- Middle housing of a fanless 850 W servo motor: holds the stator, joins two end brackets 193 mm apart and sheds much of about 155 W into 40 °C air. It may reach 100 °C.
- Datum: front end face, on the axis.
- Stator: steel stack 114.1 mm (+0.025) across, from 32 to 152, entering from the rear. Front winding end 111.4 across, rear one 112.2. Torque on it 15.2 N m.
- Brackets: spigots 115.97 across and 6 long at both ends, each with an O-ring.
- Four M6 bolts run the full length on radius 66, at 30, 120, 210 and 300° from horizontal.
- On top: a connector block 45 square centred at 170, with four M3 screws on a 27 mm square; a 14 mm lead grommet at 176; an M4 earth screw at 157, 3.3 off centre; a label 53 wide.
- Stay inside a 130 mm square. 6,000 a year.

The section is the same from end to end, so I extrude it in 6063-T6, saw it and bore it. The barrel is 126 mm across. Eleven ribs, mostly 2.4 wide at 7.6 pitch, widen each side's cooling surface, and a flat 57 mm band on top takes label and connector block. The bolts lie in 6.6 mm ports that open outward, so the die needs no thin closed cores.

At 100 °C the aluminium outgrows the steel stack by about 0.10 mm. The seat is therefore 114 M7, which makes the stack 0.10 to 0.16 tight, in three lands. Between them, two bands 30 long leave a 0.05 gap for retaining compound, since the loosest fit barely grips when hot. A 113 mm shoulder stops the stack and still lets the front winding end through.

Beyond the stack the bore opens to 115.6, clear of the windings. The ends are bored to 116 for the spigots, with lead-ins for the O-rings.

The model, in CadQuery:

```python
"""Frame. Its origin is on the axis at the front end face; z runs to the rear and y is up.

Sizes that end in _AT, and STACK_END, count from the motor's mounting face, 14 mm in front of that end.
"""

from math import cos, radians, sin
import cadquery as cq

LEAD_IN = 0.5
BOLT_R, BOLT_ANGLE = 66, 30
FRAME_AT, FRAME_L = 14, 193
HALF, BARREL_R, PROFILE_R = 64.5, 63, 0.5
RIB_PITCH, RIB_W, RIBS = 7.6, 2.4, 11
ARM = RIB_PITCH * (RIBS - 1) / 2 + RIB_W / 2
SIDE_GROOVES = (7, 7, 7, 4.5)  # depths from the middle out, as far as the barrel allows
PORT_D = 6.6
TOP_GROOVES = ((28.5, 32.5, 6.5), (34.5, 37, 2.5))  # from, to, depth
SHOULDER_BORE, SHOULDER_L, STATOR_SEAT_D, END_ROOM_D = 113, 1.5, 114, 115.6
BOND_D, BOND_L, BOND_FROM, BOND_RAMP = 114.2, 30, (15, 75), 1  # from the stack's front
SEAT_RELIEF_D, SEAT_RELIEF_W = 114.6, 2  # at the stator's shoulder
SPIGOT_SEAT_D = 116
SPIGOT_SEAT_L = 7
POWER = dict(thread=28.6, flange=35, holes=27, rear=25, pin=2.4)  # shell 18, 1 1/8-18 UNEF
POWER_AT = 184
POWER_PIN_PITCH = 6.6
LEAD_HOLE_D = 14
LEAD_HOLE_AT = 190
EARTH_AT = 171
STACK_AT, LAMINATION_T, LAMINATIONS = 46, 0.5, 240
STACK_L = LAMINATIONS * LAMINATION_T
STACK_END = STACK_AT + STACK_L


def polar(r, angle):
    return r * cos(radians(angle)), r * sin(radians(angle))


def square(side):
    return [(x * side / 2, y * side / 2) for x, y in ((1, 1), (-1, 1), (-1, -1), (1, -1))]


def mirrored(*points):
    """The points in all four quadrants."""
    return [(x * u, y * v) for x, y in points for u, v in square(2)]


PORT_X, PORT_Y = polar(BOLT_R, BOLT_ANGLE)
EARTH_X = -POWER_PIN_PITCH / 2  # in line with the earth pin of the power receptacle on the connector block


def is_corner(vertex):
    """Arcs run smoothly into flats level with the port centres; every other vertex is a corner."""
    return all(abs(abs(c) - port) > 0.01 for c in (vertex.X, vertex.Y) for port in (PORT_X, PORT_Y))


def frame_profile():
    """The extruded section, still solid inside: ribbed sides, a flat band above and below, eight open bolt ports."""
    ports = mirrored((PORT_X, PORT_Y), (PORT_Y, PORT_X))
    arm_at, arm_w = (PORT_X + HALF) / 2, HALF - PORT_X
    profile = (
        cq.Sketch()
        .rect(2 * HALF, 2 * PORT_Y)
        .rect(2 * PORT_Y, 2 * HALF)
        .push(ports)
        .circle(ARM - PORT_Y)
        .push([(arm_at, 0), (-arm_at, 0)])
        .rect(arm_w, 2 * ARM)
        .push([(0, arm_at), (0, -arm_at)])
        .rect(2 * ARM, arm_w)
    )
    for k, depth in enumerate(SIDE_GROOVES):
        profile = profile.push(mirrored((HALF, (k + 0.5) * RIB_PITCH))).rect(2 * depth, RIB_PITCH - RIB_W, mode="s")
    for start, end, depth in TOP_GROOVES:
        profile = profile.push(mirrored(((start + end) / 2, HALF))).rect(end - start, 2 * depth, mode="s")
    low, high = ARM - RIB_PITCH, PORT_Y + PORT_D / 2
    return (
        profile.reset()
        .circle(BARREL_R)
        .push(ports)
        .circle(PORT_D / 2, mode="s")
        .push(mirrored((arm_at, (low + high) / 2)))  # the last groove of the side opens its port
        .rect(arm_w, high - low, mode="s")
        .reset()
        .clean()
        .vertices()
        .filter(is_corner)
        .fillet(PROFILE_R)
        .reset()
    )


def frame_bore():
    """The bore from the front end to the rear end, as (radius, z). Where it is 115.6 across, it stands 2.1 clear of the front winding end and 1.7 clear of the rear one."""
    seat, room, shoulder, stator, bond = (d / 2 for d in (SPIGOT_SEAT_D, END_ROOM_D, SHOULDER_BORE, STATOR_SEAT_D, BOND_D))
    start, end, back = STACK_AT - FRAME_AT, STACK_END - FRAME_AT, FRAME_L - SPIGOT_SEAT_L
    bands = [(r, start + z + along) for z in BOND_FROM for r, along in ((stator, -BOND_RAMP), (bond, 0), (bond, BOND_L), (stator, BOND_L + BOND_RAMP))]
    return [(seat + LEAD_IN, 0), (seat, 2 * LEAD_IN), (seat, SPIGOT_SEAT_L), (room, SPIGOT_SEAT_L + 1), (room, start - SHOULDER_L), (shoulder, start - SHOULDER_L),
            (shoulder, start), (stator, start), *bands, (stator, end), (room, end + 2), (room, back - 1), (seat, back), (seat, FRAME_L - 2 * LEAD_IN), (seat + LEAD_IN, FRAME_L)]


def top_holes(diameter, points):
    """Drills through the top wall, at (x, z)."""
    wall = 2 * (HALF - STATOR_SEAT_D / 2)
    return cq.Workplane("XZ", origin=(0, HALF, 0)).pushPoints(points).circle(diameter / 2).extrude(wall)


bore = (
    cq.Workplane("XZ")
    .polyline([(0, 0), *frame_bore(), (0, FRAME_L)])
    .close()
    .revolve(360, (0, 0, 0), (0, 1, 0))
)
seat_relief = cq.Workplane("XY", origin=(0, 0, STACK_AT - FRAME_AT)).circle(SEAT_RELIEF_D / 2).extrude(SEAT_RELIEF_W)

frame = (
    cq.Workplane("XY")
    .placeSketch(frame_profile())
    .extrude(FRAME_L)
    .cut(bore)
    .cut(seat_relief)
    .cut(top_holes(LEAD_HOLE_D, [(0, LEAD_HOLE_AT - FRAME_AT)]))
    .cut(top_holes(4, [(EARTH_X, EARTH_AT - FRAME_AT)]))  # M4
    .cut(top_holes(3, [(x, POWER_AT - FRAME_AT + z) for x, z in square(POWER["holes"])]))  # M3
)

result = frame
```
